Two of these in each pipette, 4,000 a year, carry about 0.4 A from a battery's end spring to the circuit board above it. Taking the board's underside and the battery's end as datums, the board is 1 mm thick and has two 1.7 mm plated holes, 4.1 and 6.9 mm back from the battery; the spring's axis lies 6.2 mm below the board, and the spring is 3.5 mm outside, 2.8 mm inside, 6.3 mm long when free, and must press with 1 to 2 N while batteries slide in and out.

The spring supplies the movement, so the contact can be a stiff flat post standing on edge, with no bends. I laser-cut it from 0.91 mm brass, which solders and conducts well, and nickel-plate it against tarnish. At this number a stamping die isn't needed.

Two tabs, 1.2 mm wide, pass through the board and stand 0.6 mm proud for solder. Their diagonal is 1.5 mm, so they enter the 1.7 mm holes freely, and two of them stop the post from turning.

The spring seats on an edge 4.5 mm from the battery. That shortens it by 1.8 mm, and at about 0.95 N/mm it presses with 1.7 N. A finger 2.5 mm wide and 1.5 mm long enters the coil; its diagonal is 2.66 mm against 2.8 mm, so it centres the spring before soldering.

The part in OpenSCAD (millimetres):

```openscad
// Battery contact. A post on edge: two tabs through the board, and a finger for the battery's spring.
// Drawn with h (x) toward the battery, whose end is at h = 29.5, and q (y) up from the board's underside.

$fn = 96;

BOARD_T = 1;
CELL_Q = -6.2;
CONTACT_T = 0.91;
CONTACT_TAB = 1.2;
CONTACT_TABS_H = [22.6, 25.4];
CONTACT_H = 25;

rear = CONTACT_TABS_H[0] - 1;
front = CONTACT_TABS_H[1] + 1;

module contact() {
    linear_extrude(CONTACT_T) {
        polygon([
            [rear, 0],
            [rear + 1, CELL_Q - 2.2],
            [CONTACT_H, CELL_Q - 2.2],
            [CONTACT_H, CELL_Q + 3],
            [front, -1.5],
            [front, 0]
        ]);
        translate([CONTACT_H, CELL_Q])
            square([3, 2.5], center = true);
        for (h = CONTACT_TABS_H)
            translate([h, 0])
                square([CONTACT_TAB, 2 * (BOARD_T + 0.6)], center = true);
    }
}

contact();
```
